A fitter sets a shock absorber by hand, with oily fingers, and needs something to grip. Design that grip; 3,000 a year.

Datum is the absorber's axis at the steel deck it rises from. The absorber's dial is a hexagon, 14 mm across flats, standing from 0.2 to 8.4 mm above the deck. At its foot is a round collar, 17 mm across, which turns with it and whose top is 0.2 mm above the deck. A 10 mm plunger moves up and down through its middle. The grip must turn the dial but may sit loosely on it.

A steel block behind reaches over the grip, its lip's underside 9 mm above the deck, and leaves a round hollow of 13.8 mm radius. An M4 set screw, 4.5 mm above the deck, presses on the rim from behind to hold the setting. In front stand two cheeks, 20.4 mm apart, which end 8 mm or more ahead of the axis; they come no nearer to it than 14.6 mm. Between them and the block, which begins 7.5 mm behind the axis, both sides are open. Only hand torque acts.

The load is a finger's grip, so the ring can be light: 6061-T6, turned from bar and anodised against the oil.

It is 27 mm across, which leaves 0.3 mm to the hollow all round and 1.1 mm to the cheeks, and brings the rim out to the open sides, where fingers reach it. The height of 8.2 mm matches the dial. With the ring resting on the dial's collar, 0.2 mm above the deck, 0.6 mm stays free under the lip, so it turns without rubbing.

A hexagon of 14.1 mm is broached right through and slips over the dial with 0.1 mm of play. It is broached from a 14.2 mm bore, slightly wider than its flats, so the tool cuts only the corners.

The rim has a straight knurl for grip, of 0.8 mm pitch and 0.3 mm deep, along the axis, and seven fine grooves, 0.25 mm deep and 1 mm apart, cross it. The grooves alone run round the rim and would give oily fingers no hold for turning. The 27 mm is measured over the knurl's finished crests: knurling swells the rim and only 0.3 mm is free, so the rim is first turned smaller by as much as the knurl will raise it. Both rims have 0.4 mm chamfers.

CAD program (CadQuery, mm):

```python
"""Adjusting ring. Its underside is at z = 0, which is 0.2 mm above the deck."""

import math

import cadquery as cq

RING_HEX = 14.1
RING_PILOT = 14.2
RING_D = 27
RING_H = 8.2
RING_RIDGE = 1
RING_RIDGE_DEPTH = 0.25
KNURL_GROOVES = 106  # 0.8 mm apart round the rim
KNURL_DEPTH = 0.3
RIDGES = [RING_H / 2 + k * RING_RIDGE for k in range(-3, 4)]


def hex_socket(top, across, depth):
    return (
        cq.Workplane("XY", origin=(0, 0, top))
        .polygon(6, across / math.cos(math.radians(30)))
        .extrude(-depth)
    )


# fine grooves across the knurl
ridge_grooves = (
    cq.Workplane("XZ")
    .pushPoints([(RING_D / 2, z) for z in RIDGES])
    .rect(2 * RING_RIDGE_DEPTH, RING_RIDGE / 2)
    .revolve(360, (0, 0, 0), (0, 1, 0))
)

# straight knurl; RING_D is the size over its finished crests
knurl = (
    cq.Workplane("XY")
    .polarArray(RING_D / 2, 0, 360, KNURL_GROOVES)
    .polygon(4, 2 * KNURL_DEPTH)
    .extrude(RING_H)
)

ring = (
    cq.Workplane("XY")
    .circle(RING_D / 2)
    .extrude(RING_H)
    .edges("%CIRCLE")
    .chamfer(0.4)
    .faces(">Z")
    .workplane()
    .hole(RING_PILOT)
    .cut(hex_socket(RING_H, RING_HEX, RING_H))
    .cut(ridge_grooves)
    .cut(knurl)
)

result = ring
```
